We need the lower half of a 44 g quadcopter's hull, 100,000 a year. Heights (mm) are from the floor; x and y from the centre, nose +x.

- Upper half: flat seam at 17; spigots 2.7 wide, 1 long, at (±20, ±18.3); screw lugs at (±40, ±40).
- Motors: 7×20 cans, upright at (±35.4, ±35.4) from 5.3 up, thrusting ±0.2 N.
- Propellers: 55 across, hubs up to 34.4. Inverted, the craft stands on this part with 3 to spare, and no flat wall may touch a blade. Stay within 190 across, 45 high.
- Cell: 32×20×7.5, from below, centred at x=−3.5, top at 16.5, pushed up with 2 N. Connector: 6×11, at x=−24.
- Door: axle 1.6×7.4 at x=−30, 16.1 up; latch 8.2 wide, hooking at x=17.4, 10.4 up.
- Board: 51×23, underside at 22.2, screws at (−15.5, 3), (14, −3).
- Lamps: 3 mm, at (±25.5, ±24.4); nose, 5 mm.

Fall height: 0.75 m.

Standing on its back and fending off walls are one job if the support lies outside the propellers. From each motor cup a cranked stem rises to a curved bar with two 3.9 mm balls. They reach 39.45 mm, 5 mm past the hubs, and the bars span 172.7 mm.

Stems, cups, arms and belly are one ABS injection moulding, sprayed, with 1 mm walls. Bay and cup windows open downwards, so no slides are needed.

Three ribs and two cheeks grip each can with 0.06 mm of interference, and steps under it take inverted thrust. A 1 mm roof over the bay bears the cell's 2 N, so the board, on its own bosses, doesn't. Cheeks with notches carry the door's axle, and a ledge takes its latch. A lip 0.8 mm high locates the upper half.

The stems are slender to save mass. I estimate that they yield at about 14 N from above and 2.5 N sideways, so a 0.75 m fall can damage one; this needs a test.

CAD program (build123d, mm):

```python
"""Lower shell."""

from functools import cache
from math import atan2, comb, copysign, cos, radians, sin, tan
from build123d import *

DIAGONAL, SEAM, WALL, RIB, DRAFT, RIB_DRAFT = 100, 17, 1, 0.9, 1.5, 0.6
NOSE_X, TAIL_X, HALF_W = 32.2, -33, 17.9
PLAN = [(NOSE_X, 0), (31.2, 6), (28.3, 10.5), (21, 13.7), (9, 16.7), (-7, HALF_W), (-21, 15.1), (-30.6, 7.5), (TAIL_X, 0)]
BELLY = [(0, NOSE_X, TAIL_X, HALF_W), (-3.2, 30, -32.7, 17.7), (-8, 15.5, -28, 16.8), (-11.5, 21, -24, 17.6), (-11.8, 8, -15, 8)]
NOSE_NOTCH = (9.8, 4.4)  # under the nose lamp
ARM_LENGTH, ARM_TIP_R, ARM_ROOT_R, ARM_SWEEP, BLEND, POD_BLEND = 36, 2.6, 6.8, 3, 0.6, 0.3
LIP_T, LIP_H, PLAY, SHUT_DRAFT = 0.45, 0.8, 0.1, 3  # the stepped rim, all round body, arms and pods
POD_D = 10.5
CUP_H = 8
CUP_FLOOR = 3.9
FOOT_R = 1.8
WINDOWS = 4
WINDOW_W = 2.3
WINDOW_DEPTH = 3
CUP_WINDOW_Z = 11.4
CUP_WINDOW_R = 3.3
LUG_X = 6.6
LUG_FLOOR = 1.3
RECESS_D = 2.5
DUCT_X, DUCT_W, DUCT_Z = 7.4, 3.4, 5.9
LEAD_WAY, SEAT_R, CUP_CORE_R = (5.5, 4.1), 2.6, 2  # reach and floor of the leads' way from under the motor
BAR_R, BAR_Z, BAR_D, BAR_ARC, BALL_D = 35.2, 37.5, 2.3, 52, 3.9
STEM_TOP = [(5.3, SEAM), (8, 14.4), (18, 14.4), (28.2, 23.2), (33.4, 35.1), (33.9, BAR_Z)]
STEM_UNDER = [(36.1, BAR_Z), (36.1, 36), (27.1, 10.9), (8, 8.2), (3.5, 4.6)]
KNEE_R, ROOT_W, GUSSET_W, GUSSET_H = 4.5, 5.4, 9.4, 4
STEM_ROOT_T, STEM_T = 2.4, 1.3
MOTOR_D = 7
MOTOR_Z = 5.3
MOTOR_GRIP = 0.06
GRIP_L = 6
LEAD_IN, LEAD_IN_ANGLE = 1, 20
CELL, CELL_FRONT, CELL_Z, BAY_PLAY = (32, 20, 7.5), 12.5, 9, 0.4  # standard 752030 pouch and its protection board
SOCKET = (6, 7, 3.2)
PLUG_AT = (-24, 1.5, 14.8)  # in its pocket behind the cell
ARM_LAMP_D, ARM_LAMP_X, ARM_LAMP_Z, NOSE_LAMP_D, NOSE_LAMP_X = 3, -14.7, 15.9, 5, 24.2
FLANGE_T = 1
SCREW_L = 5
PILOT_D = 0.86
CLEAR_D = 1.4
CELL_LEAD_Y = 7.3
BOARD_T = 0.8
BOARD_Z = 22.2
BOARD_SCREWS, BOARD_RESTS, REST_D = [(-15.5, 3), (14, -3)], [(-2, 10.2), (-2, -10.2)], 1.6
ARM_SCREW_X, BOSS_D, TIP_ROOM, WELL_D, SPIGOT, WELL_Z = -23, 2.8, 0.55, 4.7, 1, 14.8
BAY_FRONT = CELL_FRONT + BAY_PLAY
BAY_SIDE = CELL[1] / 2 + BAY_PLAY
NECK_W = 4
DOOR_GAP = 0.2
BAY_TAIL = [(-22.5, BAY_SIDE), (-26.2, 8.6), (-27.2, 5.8), (-27.2, NECK_W / 2 + DOOR_GAP), (TAIL_X - 2, NECK_W / 2 + DOOR_GAP)]
HINGE_X = -30
HINGE_Z = 16.1
AXLE_D = 1.6
AXLE_L = 7.4
LATCH_X, LATCH_L, LATCH_W, LEDGE_Z, NAIL_ROOM = 15.2, 4, 8, 10.2, 4
POCKET_L = 11.4
PARTITION_Z = 12
LEAD_WINDOW = (4.2, 1.8)
POD_R = POD_D / 2
FLOOR = SEAM + BELLY[-1][0]
BAY_TOP, BOARD_TOP, LEDGE_X = CELL_Z + CELL[2], BOARD_Z + BOARD_T, LATCH_X + LATCH_L / 2 + DOOR_GAP
CORNERS = [(1, 1), (-1, 1), (-1, -1), (1, -1)]
PODS = [Rot(0, 0, 45 + 90 * k) * Pos(DIAGONAL / 2, 0, 0) for k in range(4)]
ARMS = [pod * Rot(0, 0, ARM_SWEEP * sx * sy) for pod, (sx, sy) in zip(PODS, CORNERS)]
ARM_SCREWS = [place * Pos(ARM_SCREW_X, 0) for place in ARMS]
NOSE = Plane((NOSE_LAMP_X, 0, SEAM), x_dir=(0, 1, 0), z_dir=(1, 0, 0))
UP, DOWN = (Align.CENTER, Align.CENTER, Align.MIN), (Align.CENTER, Align.CENTER, Align.MAX)


def level(z):
    return Plane.XY.offset(z)


def pod_r(z):
    return POD_R - abs(z - SEAM) * tan(radians(DRAFT))


def rib(length, width, tip, root, corner=0, angle=RIB_DRAFT):
    """A rib, or the steel that forms a window: this size at height tip, wider by the draft at height root."""
    with BuildPart() as form:
        with BuildSketch(level(tip)):
            Rectangle(length, width)
        extrude(amount=root - tip)
        draft(form.faces().filter_by(Plane.XY, reverse=True), level(tip), copysign(angle, tip - root))
        if corner:
            fillet(form.edges().filter_by(Plane.XY, reverse=True), corner)
    return form.part


def boss(d, tip, root, angle=DRAFT):
    """The same, but round."""
    with BuildPart() as form, Locations(level(tip) if root > tip else -level(tip)):
        Cone(d / 2, d / 2 + abs(root - tip) * tan(radians(angle)), abs(root - tip), align=UP)
    return form.part


def outline(nose, tail, half, z):
    """The body's plan, stretched to these sizes."""
    plan = Edge.make_spline([Vector(p) for p in PLAN], [Vector(0, 1), Vector(0, -1)], scale=False)
    long = (nose - tail) / (NOSE_X - TAIL_X)
    left = plan.transform_geometry(Matrix([[long, 0, 0, nose - long * NOSE_X], [0, half / HALF_W, 0, 0], [0, 0, 1, z]]))
    return Wire([left, left.mirror(Plane.XZ)])


def hull(levels, inset=0, steps=12):
    """Dome or belly: outlines that follow Bezier curves of the levels, lofted. inset moves the skin inward."""
    weights = [[comb(4, i) * (k / steps) ** i * (1 - k / steps) ** (4 - i) for i in range(5)] for k in range(steps + 1)]
    rows = [[sum(w * v for w, v in zip(weight, column)) for column in zip(*levels)] for weight in weights]
    sections = []
    for k, (z, nose, tail, half) in enumerate(rows):
        rise, *runs = [abs(b - a) for a, b in zip(rows[max(k - 1, 0)], rows[min(k + 1, steps)])]
        steep, flat = atan2(min(runs), rise), atan2(max(runs), rise)
        side, drop = [inset * f((flat + steep) / 2) / cos((flat - steep) / 2) for f in (cos, sin)]
        sections.append(outline(nose - side, tail + side, half - side, SEAM + copysign(abs(z) - drop, z) if k else SEAM))
    return Solid.make_loft(sections)


def step(inset, height):
    """All that lies so far inside the seam's outline: the lower shell's lip, or its room in the upper shell."""
    tip, root = ARM_TIP_R - inset, ARM_ROOT_R - inset
    with BuildPart() as form:
        with BuildSketch(level(SEAM)):
            add(Face(outline(NOSE_X - inset, TAIL_X + inset, HALF_W - inset, 0)))
            with Locations(*ARMS):
                Polygon((0, -tip), (0, tip), (-ARM_LENGTH, root), (-ARM_LENGTH, -root), align=None)
                Circle(POD_R - inset)
        extrude(amount=height)
    return form.part


def arm(keep, inset=0):
    """The upper or lower half of a conical arm."""
    with BuildPart() as form:
        with Locations(Plane((0, 0, SEAM), x_dir=(0, 0, -1 if keep == Keep.TOP else 1), z_dir=(-1, 0, 0))):
            Cone(ARM_TIP_R - inset, ARM_ROOT_R - inset, ARM_LENGTH, align=UP)
        split(bisect_by=level(SEAM), keep=keep)
    return form.part


def airframe(rows, pod, keep):
    """Half of the body, arms and pods as one solid, blended where they meet."""
    with BuildPart() as form:
        add(hull(rows))
        for parts, blend in (([place * arm(keep) for place in ARMS], BLEND), ([place * pod() for place in PODS], POD_BLEND)):
            before, added = form.part, add(parts)
            fillet([e for e in new_edges(before, added, combined=form.part) if abs(e.center().Z - SEAM) > PLAY], blend)
    return form.part


def cup(inset=0):
    """The bullet-nosed lower half of a pod."""
    with BuildPart() as form:
        with BuildSketch(Plane.XZ):
            with BuildLine():
                foot, waist = (FOOT_R - inset / 2, inset), (pod_r(CUP_H) - inset, CUP_H)
                side = Line((POD_R - inset, SEAM), waist)
                Spline(waist, foot, tangents=[side % 1, (-1, -0.6)])
                Polyline(foot, (0, inset), (0, SEAM), side @ 0)
            make_face()
        revolve(axis=Axis.Z)
    return form.part


def duct(inset=0):
    """Takes the motor's leads from the cup up into the arm."""
    with BuildPart() as form:
        with Locations((-DUCT_X / 2, 0)):
            add(rib(DUCT_X - 2 * inset, DUCT_W - 2 * inset, DUCT_Z + inset, SEAM, 0.6))
        fillet(form.edges().group_by(Axis.Z)[0], 0.4)
    return form.part


def guard():
    """A cranked stem that grows out of the cup, and a curved bar with two balls. Its root is the boss for the pod's screw."""
    (inner, bottom), flare = STEM_UNDER[-1], STEM_TOP[1][0]
    with BuildPart() as form:
        with BuildSketch(level(bottom)):  # the stem from above, flared at its root
            Polygon((inner, 0), (BAR_R + 2, 0), (BAR_R + 2, STEM_T / 2), (flare + 0.1, STEM_ROOT_T / 2), (inner, ROOT_W / 2), align=None)
            mirror(about=Plane.XZ)
        extrude(amount=BAR_Z, dir=(0, 0, 1))
        draft(form.faces().filter_by(Plane.XY, reverse=True), level(bottom), -RIB_DRAFT)
        with BuildSketch(Plane.XZ) as side:
            Polygon((0, SEAM), *STEM_TOP, *STEM_UNDER, (0, CUP_H), align=None)
            fillet([side.vertices().sort_by_distance(p)[0] for p in (*STEM_TOP[1:4], STEM_UNDER[2])], KNEE_R)
        extrude(amount=ROOT_W, both=True, mode=Mode.INTERSECT)
        with Locations((LUG_X, 0, SEAM)):
            Cylinder(RECESS_D / 2, 3, align=DOWN)
        for z, x, size in ((BAR_Z - 0.5, BAR_R - 0.2, (1.4, GUSSET_W)), (BAR_Z - GUSSET_H, BAR_R - 0.5, (0.7, STEM_T))):
            with BuildSketch(level(z)), Locations((x, 0)):
                Rectangle(*size)
        loft()
        with BuildSketch(Plane.XZ.rotated((0, 0, -BAR_ARC / 2))), Locations((BAR_R, BAR_Z)):
            add(Face(Wire.make_circle(BAR_D / 2)), rotation=90)
        revolve(axis=Axis.Z, revolution_arc=BAR_ARC)
        with Locations((0, 0, BAR_Z)), PolarLocations(BAR_R, 2, -BAR_ARC / 2, BAR_ARC, endpoint=True):
            Sphere(BALL_D / 2)
    return form.part


@cache
def lower_pod():
    with BuildPart() as pod:
        add(cup())
        add(duct())
        add(guard())
        with PolarLocations(CUP_WINDOW_R + WINDOW_DEPTH / 2, WINDOWS, 180 / WINDOWS):
            add(rib(WINDOW_DEPTH, WINDOW_W - 0.3, CUP_WINDOW_Z, 0, 0.95), mode=Mode.SUBTRACT)
    return pod.part


def lower_pod_room():
    """Three ribs and the duct's two cheeks grip the can, and their steps seat it.
    The leads lie in an open channel between the cheeks, and can be seen through a small window under the duct."""
    reach, floor = LEAD_WAY
    with BuildPart() as room:
        add(cup(WALL))
        split(bisect_by=level(CUP_FLOOR))
        add(rib(2 * POD_R, RIB, SEAM - LEAD_IN, 0), mode=Mode.SUBTRACT)
        add(rib(RIB, 2 * POD_R, SEAM - LEAD_IN, 0), mode=Mode.SUBTRACT)
        with Locations((-POD_R, 0)):
            add(rib(POD_R, DUCT_W - 4 * PLAY, CUP_WINDOW_Z + 2, 0), mode=Mode.SUBTRACT)
        with Locations((0, 0, MOTOR_Z)):
            Cylinder((MOTOR_D - MOTOR_GRIP) / 2, GRIP_L, align=UP)
        add(boss(MOTOR_D - MOTOR_GRIP, MOTOR_Z + GRIP_L, SEAM, RIB_DRAFT))
        add(boss(MOTOR_D - MOTOR_GRIP, SEAM - 2 * LEAD_IN, SEAM - LEAD_IN, LEAD_IN_ANGLE))
        add(boss(2 * SEAT_R, CUP_FLOOR, MOTOR_Z))
        add(boss(2 * CUP_CORE_R, 1.3 * WALL, CUP_FLOOR))
        add(duct(RIB))
        with Locations((-reach / 2, 0)):
            add(rib(reach, DUCT_W - 2 * RIB - PLAY, floor, DUCT_Z + 2 * WALL))
    return room.part


def hollow(rows, pod_room, keep):
    """The room in half of the body, arms and pods; two notched ribs take the nose lamp's flange between them, and a third keys its flat."""
    far, turned = SEAM + rows[-1][0], (0, 0, -90 if keep == Keep.TOP else 90)
    with BuildPart() as room:
        add(hull(rows, WALL))
        add([place * arm(keep, WALL) for place in ARMS])
        add([place * pod_room() for place in PODS])
        if keep == Keep.TOP:
            add(step(WALL - LIP_T - PLAY, LIP_H + PLAY))
        else:
            extrude(room.faces().sort_by(Axis.Z)[-1], 2 * LIP_H)
        with Locations((NOSE_LAMP_X + FLANGE_T / 2, 0)):
            with GridLocations(FLANGE_T + 2 * PLAY + RIB, 0, 2, 1):
                add(rib(RIB, NOSE_LAMP_D + 3 * WALL, SEAM, far), mode=Mode.SUBTRACT)
            with Locations((0, -(NOSE_LAMP_D + RIB) / 2 - 1.5 * PLAY)):
                add(rib(FLANGE_T + RIB, RIB, SEAM, far), mode=Mode.SUBTRACT)
        with Locations(NOSE):
            Cylinder(NOSE_LAMP_D / 2 + PLAY, 10, align=UP, rotation=turned)
            Cylinder(NOSE_LAMP_D / 2 - 0.5, 4, rotation=turned)
    return room.part


def bay(grow=0, top=BAY_TOP):
    """The room for latch, cell, connector and the door's neck, grown all round."""
    side = [(LEDGE_X, LATCH_W / 2 + WALL), (BAY_FRONT, LATCH_W / 2 + WALL), (BAY_FRONT, BAY_SIDE), *BAY_TAIL]
    with BuildPart() as form:
        with BuildSketch(level(top)) as plan:
            Polygon(*side, *[(x, -y) for x, y in side[::-1]], align=None)
            fillet(plan.vertices(), 1.2)
            offset(amount=grow)
        extrude(amount=top - FLOOR + 1, dir=(0, 0, -1))
        draft(form.faces().filter_by(lambda face: abs(face.normal_at().Z) < 0.5), level(top), RIB_DRAFT)
    return form.part


def pilot(head_z, way, mouth):
    """The hole for a screw whose head bears at head_z and that points up (1) or down (-1)."""
    with BuildPart() as hole:
        add(boss(PILOT_D, head_z + way * (SCREW_L + TIP_ROOM), mouth, RIB_DRAFT))
        add(boss(PILOT_D, mouth + way * 0.3, mouth, 30))
    return hole.part


def board_posts():
    """Two screw bosses and two rests on the bay's roof."""
    return [Pos(*at) * boss(d, BOARD_Z, BAY_TOP + WALL) for d, places in ((BOSS_D, BOARD_SCREWS), (REST_D, BOARD_RESTS)) for at in places]


@cache
def lower_skin():
    with BuildPart() as skin:
        add(airframe(BELLY, lower_pod, Keep.BOTTOM))
        add(step(WALL - LIP_T, LIP_H))
        add(board_posts())
        add(bay(), mode=Mode.SUBTRACT)
        with Locations((CELL_FRONT - CELL[0] - BAY_PLAY - RIB / 2, 0)):  # parts the cell from the connector's pocket
            add(rib(RIB, POCKET_L + 3 * RIB, PARTITION_Z, BAY_TOP))
        with Locations((PLUG_AT[0], 0)), GridLocations(SOCKET[0], POCKET_L + RIB, 2, 2):  # the pocket's corners; the leads leave between them
            add(rib(SOCKET[0] - LEAD_WINDOW[0] - 2 * PLAY, RIB, PARTITION_Z + WALL, BAY_TOP))
        with Locations((LEDGE_X, 0)):  # where a finger nail reaches the latch
            add(rib(2 * NAIL_ROOM, LATCH_W, LEDGE_Z - RIB, FLOOR), mode=Mode.SUBTRACT)
        with Locations(*[place * Pos(ARM_LAMP_X, 0, ARM_LAMP_Z) for place in ARMS]):
            Cylinder(ARM_LAMP_D / 2 + PLAY, 5, align=DOWN, mode=Mode.SUBTRACT)
        with Locations(*ARM_SCREWS):
            add(boss(RECESS_D + 2 * PLAY, WELL_Z, FLOOR), mode=Mode.SUBTRACT)
            Hole(CLEAR_D / 2)
        with Locations((NOSE_X, 0)):
            add(rib(*NOSE_NOTCH, SEAM, FLOOR, 1.8), mode=Mode.SUBTRACT)
    return skin.part


@cache
def lower_room():
    roof, notch = BAY_TOP + WALL, (AXLE_D + 2 * PLAY, AXLE_L + 4 * PLAY)
    with BuildPart() as bearing:
        add(rib(*notch, HINGE_Z - notch[0] / 2, roof + 1))
        fillet(bearing.edges().group_by(Axis.Z)[0].filter_by(Axis.Y), AXLE_D / 2)
    with BuildPart() as room:
        add(hollow(BELLY, lower_pod_room, Keep.BOTTOM))
        add([bay(RIB, roof), *board_posts()], mode=Mode.SUBTRACT)
        with Locations(*BOARD_SCREWS):
            add(pilot(BOARD_TOP, -1, BOARD_Z))
        with Locations(*[pod * Pos(LUG_X, 0) for pod in PODS]):
            add(pilot(SEAM + LUG_FLOOR, -1, SEAM))
        with Locations((LEDGE_X + NAIL_ROOM / 2, 0)):  # the ledge that the latch's barb rests on
            add(rib(NAIL_ROOM + RIB, LATCH_W + 2 * RIB, LEDGE_Z, FLOOR), mode=Mode.SUBTRACT)
            with Locations((-NAIL_ROOM / 4, 0)):
                add(rib(NAIL_ROOM / 2 + 2 * PLAY, LATCH_W + 2 * PLAY, LEDGE_Z, roof + 1, angle=SHUT_DRAFT))
        with Locations((HINGE_X, 0)):  # cheeks with a notch for the door's axle
            add(rib(5, notch[1] + 2 * RIB, roof, FLOOR), mode=Mode.SUBTRACT)
            add(bearing.part)
            with Locations((-1, 0)):
                add(rib(6, NECK_W + 3 * DOOR_GAP, HINGE_Z, roof + 1, angle=SHUT_DRAFT))
        with Locations((PLUG_AT[0], -CELL_LEAD_Y)):  # the socket's leads pass the roof here
            add(rib(*LEAD_WINDOW, BAY_TOP, roof + 1, 0.8, SHUT_DRAFT))
        with Locations(*ARM_SCREWS):  # screw wells, with seats for the spigots
            add(boss(WELL_D, SEAM, SEAM - ARM_ROOT_R), mode=Mode.SUBTRACT)
            add(boss(BOSS_D + PLAY, SEAM - SPIGOT, SEAM))
        with Locations(*[place * Pos(ARM_LAMP_X, 0, ARM_LAMP_Z - FLANGE_T) for place in ARMS]):  # lamp seats, with a key for the flat
            Box(ARM_LAMP_D + 2 * (PLAY + RIB), 2 * ARM_ROOT_R, 3, align=DOWN, mode=Mode.SUBTRACT)
            with Locations((-(ARM_LAMP_D + RIB) / 2 - PLAY, 0)):
                Box(RIB, 2 * ARM_ROOT_R, FLANGE_T, align=UP, mode=Mode.SUBTRACT)
    return room.part


with BuildPart() as shell:
    add(lower_skin())
    add(lower_room(), mode=Mode.SUBTRACT)

result = shell.part
```
